- Keeps a row of ten upright batteries down on its shelf. A technician fits and removes it from the side with a screwdriver, without disturbing other rows.
- Datum: the top of the row, the outer face of its lids and the middle between post and bulkhead. The row is 650 mm long and starts at the post, so its own middle lies 8 mm nearer the post.
- The bar is fixed to a downward flange above the row. The flange's lower edge is 11 mm up, its outer face 4.5 mm outside the lids, or 5.5 mm on the top tier. M4 threads are 18 mm up, at -240, 0 and +240 mm.
- Between bar and batteries lies foam, 640 x 10 mm and 6 mm thick. It goes in unsqueezed and is then pressed to 4 mm by hand, which takes 160 N in all.
- Room: 666 mm between post and bulkhead; 22 mm outward from the flange. On the top tier a rail runs along the side, under the cabinet's top cover: its underside is 25.5 mm up, its inner edge 12 mm outward from the flange.
- Indoor air, 0 to 40 °C. Yearly need: 4800.

The bar has to reach in through an 11 mm gap, press down, and be fixed to a face above that gap. That makes a Z section: foot, web and lip, laser-cut from 1.5 mm DC01, bent and powder-coated.

The foot reaches 22 mm in from the flange and carries the foam. With the foam unsqueezed, its top is still 3.5 mm below the flange, so the bar slides straight in.

The lip turns outward for 10 mm and gives the fingers something to press on: about 55 N at each screw. There the lip is cut away for 22 mm, since the washer and screw head would foul it, and a flat tab stands in its place. The slots let the bar sit 2.5 mm above its final height, enough for the 2 mm of squeeze.

On the top tier fingers can't press the lip from the side: the rail leaves only 0.5 mm above it before the squeeze and 2.5 mm after it. With the lip alone, the top cover would have to come off there, and the brief wants the bar fitted from the side with a screwdriver.

So the bar has a window 8 mm wide through the web and its lower bend, 40 mm beside each screw and up to 12 mm above the row when the bar is down. A flat screwdriver with a 5.5 mm blade goes in there between foot and flange. A quarter turn widens that gap from 3.5 to 5.5 mm, which is the 2 mm of squeeze, and holds it while the screw is tightened with a second screwdriver. The window takes in the whole bend, so that it can be cut in the flat sheet and the blade rests on the flat of the foot.

160 N acting 15 mm from the web bends the foot, which the three windows leave 626 mm long at its root, at about 10 MPa, so 1.5 mm is ample there.

The model, in FreeCAD:

```python
"""Hold down. Z bar over a row's outer edge. The fitter presses on its lip, 55 N at each screw, and tightens that screw in its slot.
On the top tier a flat screwdriver presses instead, turned in the window beside the screw.

x runs outward from the flange's outer face, y from the middle between post and bulkhead,
z up from the shelf under the row, 151 mm below the brief's datum.
"""

import FreeCAD as App
import Part
from FreeCAD import Vector

FRAME_T = 1.5
CLEAR = {4: 4.5, 5: 5.5, 6: 6.6, 12: 13.5}  # ISO 273 medium
RELIEF = 3
BLOCK_L = 151
HOLD_L, HOLD_REACH, HOLD_LIP, HOLD_TOP = 650, 22, 10, 174  # the hold-down
HOLD_SCREW_YS, HOLD_SCREW_RISE, HOLD_FLOAT, HOLD_TAB = (-240, 0, 240), 169, 2.5, 16
WINDOW_W, WINDOW_STEP, WINDOW_TOP = 8, 40, 163  # for a 5.5 mm flat screwdriver: width, distance from the screw, upper edge
TOP_CUSHION = (10, 640, 6)
TOP_SQUEEZE = 2
HOLD_RISE = BLOCK_L + TOP_CUSHION[2] - TOP_SQUEEZE


def span(size, middle=0):
    return middle - size / 2, middle + size / 2


def round_bends(shape, corners, radius):
    """Fillets the long edges that run along y through the (x, z) corners."""
    centres = [Vector(x, 0, z) for x, z in corners]
    edges = [e for e in shape.Edges if any(e.CenterOfMass.distanceToPoint(c) < 0.001 for c in centres)]
    return shape.makeFillet(radius, edges)


def block(xs, ys, zs):
    (x0, x1), (y0, y1), (z0, z1) = xs, ys, zs
    return Part.makeBox(x1 - x0, y1 - y0, z1 - z0, Vector(x0, y0, z0))


lip, tab_zs = HOLD_TOP - FRAME_T, (HOLD_SCREW_RISE, HOLD_TOP)

# The folded section in (x, z)
section = [
    (-HOLD_REACH, HOLD_RISE),
    (FRAME_T, HOLD_RISE),
    (FRAME_T, lip),
    (HOLD_LIP, lip),
    (HOLD_LIP, HOLD_TOP),
    (0, HOLD_TOP),
    (0, HOLD_RISE + FRAME_T),
    (-HOLD_REACH, HOLD_RISE + FRAME_T),
]
wire = Part.makePolygon([Vector(x, -HOLD_L / 2, z) for x, z in section + section[:1]])
bar = Part.Face(wire).extrude(Vector(0, HOLD_L, 0))
bar = round_bends(bar, [section[1], section[5]], 2 * FRAME_T)  # outside of the bends
bar = round_bends(bar, [section[2], section[6]], FRAME_T)  # inside of the bends

for y in HOLD_SCREW_YS:
    bar = bar.cut(block((0, HOLD_LIP), span(HOLD_TAB + 2 * RELIEF, y), tab_zs))
    bar = bar.fuse(block((0, FRAME_T), span(HOLD_TAB, y), tab_zs)).removeSplitter()

# Screw slots, open at the top
slot_z = HOLD_SCREW_RISE - HOLD_FLOAT
for y in HOLD_SCREW_YS:
    bar = bar.cut(block((0, FRAME_T), span(CLEAR[4], y), (slot_z, HOLD_TOP)))
    bar = bar.cut(Part.makeCylinder(CLEAR[4] / 2, FRAME_T, Vector(0, y, slot_z), Vector(1, 0, 0)))

# Screwdriver windows, through the web and the whole of its lower bend
for y in HOLD_SCREW_YS:
    bar = bar.cut(block((-FRAME_T, 2 * FRAME_T), span(WINDOW_W, y + WINDOW_STEP), (HOLD_RISE - FRAME_T, WINDOW_TOP)))

result = bar.removeSplitter()
Part.show(result)
```
